Closes the cylinder of a robot gripper and sits on the robot's adapter plate; 600 a year. Depths count from the joint with the housing.
- Housing: 165 mm across, bore 125 mm. Nine M6 threads on radius 75, every 30° except at 30°, 150° and 270°, where M8 bolts pass on radius 73. Two 6 mm pins stand 6 mm out on radius 75 at 15° and 165°.
- Piston: a 124.4 mm shoulder lands on the joint plane with 9.8 kN. A 119 mm skirt reaches 8.5 mm deeper.
- Air, 6.5 bar: housing passages at (±15, −72). The +15 one feeds the space under the piston. Both also need M5 connections from below.
- Seals: O-rings 130 × 2 mm and, at the passages, 6 × 1.5 mm.
- Adapter: 8 mm dowels, 8 mm tall, on radius 75 at 195° and 345°.
- Switch cables, 10 mm wide together, leave at 47° outside radius 68.

The skirt sets the depth. A recess 121 mm across and 9 mm deep clears it by 0.5 mm below, and 6 mm of floor makes the plate 15 mm thick. It is turned from 7075-T6 bar, with recess and joint face cut in one chucking, then milled and drilled from both sides and hard anodised. The pin and dowel holes are plugged for the coating, which would narrow them by some 0.03 mm: all the play the pins have, and too much for the dowels.

The piston lands on a ring only 1.7 mm wide. At 9.8 kN that is 15 MPa, low for a steady load; the repeated blows have to be tested.

The main seal's groove fits between the bore and the M8 holes, with 1.5 mm to spare outside, but only 1 mm at the cable notch. It is 1.6 mm deep and squeezes the 2 mm cord by 20%. A 3 mm slot, cut sideways from the recess, brings air from the +15 passage under the piston.

One pin hole is drawn out by 0.5 mm in line with the other, so the pins can't bind. Screw heads are sunk 7 mm, below the adapter face. A notch lets the cables out.

The model, in CadQuery:

```python
"""Bottom cover. z = 0 is the robot's side; the joint with the housing is at z = BASE_H."""

from math import cos, radians, sin
import cadquery as cq

SIDES = (30, 150, 270)  # directions of the M8 bolts
EDGE = 0.5  # chamfer of the outer rims
BARREL_D = 165
MOUNT_R = 73
MOUNT_D = 9
SWITCH_ANGLE, SWITCH_W = 47, 10.5  # cable notch
ENTRY_R = 68
PORT_D = 9.728
PORT_X = 15
AIR_Y = -72
BASE_H, BASE_FLOOR, RECESS_D = 15, 6, 121
BASE_GROOVE_D, BASE_GROOVE_W, BASE_GROOVE_H = 134, 2.8, 1.6
AIR_SEAT_D = 9
AIR_SEAT_H = 1.2
PLUG_M = 5
AIR_SLOT_D, AIR_SLOT_Z, AIR_SLOT_H, AIR_SLOT_Y = 35, 7, 3, -54  # leads in under the piston
NOTCH_FILLET = 3
SCREW_R = 75
SCREW_HOLE_D = 6.6
SCREW_SEAT_D = 11
SCREW_SEAT_H = 7
PIN_ANGLES = (15, 165)
PIN_D = 6
PIN_DEPTH = 10
PIN_SLIP = 0.03
PIN_SLOT, PIN_SLOT_DEPTH = 0.5, 7  # the cover's second hole is drawn out in line with the first
DOWEL_ANGLES, DOWEL_D, DOWEL_DEPTH = (195, 345), 8, 10  # robot face: H7 holes for ISO 8734 dowels
TAP_DRILL = {3: 2.5, 5: 4.2, 6: 5, 10: 8.5, 12: 10.2, PORT_D: 8.8}


def around(radius, angles, offsets=(0,)):
    """Points at a radius in each direction, set off sideways."""
    return [(radius * cos(a) - t * sin(a), radius * sin(a) + t * cos(a)) for a in map(radians, angles) for t in offsets]


MOUNT_HOLES = around(MOUNT_R, SIDES)
BASE_SCREWS = around(SCREW_R, [a for a in range(0, 360, 30) if a not in SIDES])
PINS = around(SCREW_R, PIN_ANGLES)
DOWELS = around(SCREW_R, DOWEL_ANGLES)
AIR_HOLES = [(PORT_X, AIR_Y), (-PORT_X, AIR_Y)]
OPEN_AIR = AIR_HOLES[0]

bottom = cq.Workplane("XY")
top = cq.Workplane("XY", origin=(0, 0, BASE_H))

cover = bottom.circle(BARREL_D / 2).extrude(BASE_H).edges("%CIRCLE").chamfer(EDGE)
cover = cover.copyWorkplane(top).hole(RECESS_D, BASE_H - BASE_FLOOR)
cover = cover.cut(
    top.circle(BASE_GROOVE_D / 2).circle(BASE_GROOVE_D / 2 - BASE_GROOVE_W).extrude(-BASE_GROOVE_H)
)
cover = (
    cover.copyWorkplane(top)
    .pushPoints(MOUNT_HOLES)
    .hole(MOUNT_D)
    .pushPoints(PINS)
    .hole(PIN_D + PIN_SLIP, PIN_DEPTH)
    .pushPoints([PINS[1]])
    .slot2D(PIN_SLOT + PIN_D + PIN_SLIP, PIN_D + PIN_SLIP)
    .cutBlind(-PIN_SLOT_DEPTH)
    .pushPoints(BASE_SCREWS)
    .hole(SCREW_HOLE_D)
)
cover = (
    cover.copyWorkplane(bottom)
    .pushPoints(DOWELS)
    .circle(DOWEL_D / 2)
    .cutBlind(DOWEL_DEPTH)
    .pushPoints(BASE_SCREWS)
    .circle(SCREW_SEAT_D / 2)
    .cutBlind(SCREW_SEAT_H)
)

# base ports; a slot joins the opening one to the recess
cover = cover.copyWorkplane(top).pushPoints(AIR_HOLES).cboreHole(TAP_DRILL[PLUG_M], AIR_SEAT_D, AIR_SEAT_H)
cover = cover.copyWorkplane(bottom).pushPoints(AIR_HOLES).circle(PLUG_M / 2).cutBlind(AIR_SLOT_Z - EDGE)
cover = cover.cut(
    cq.Workplane("XY", origin=(OPEN_AIR[0], AIR_SLOT_Y, AIR_SLOT_Z)).circle(AIR_SLOT_D / 2).extrude(AIR_SLOT_H)
)

# notch for the switches' cables
notch = (
    cq.Workplane("XY")
    .box(BARREL_D / 2, SWITCH_W, BASE_H, centered=(False, True, False))
    .edges("|Z")
    .fillet(NOTCH_FILLET)
    .translate((ENTRY_R, 0, 0))
    .rotate((0, 0, 0), (0, 0, 1), SWITCH_ANGLE)
)

result = cover.cut(notch)
```
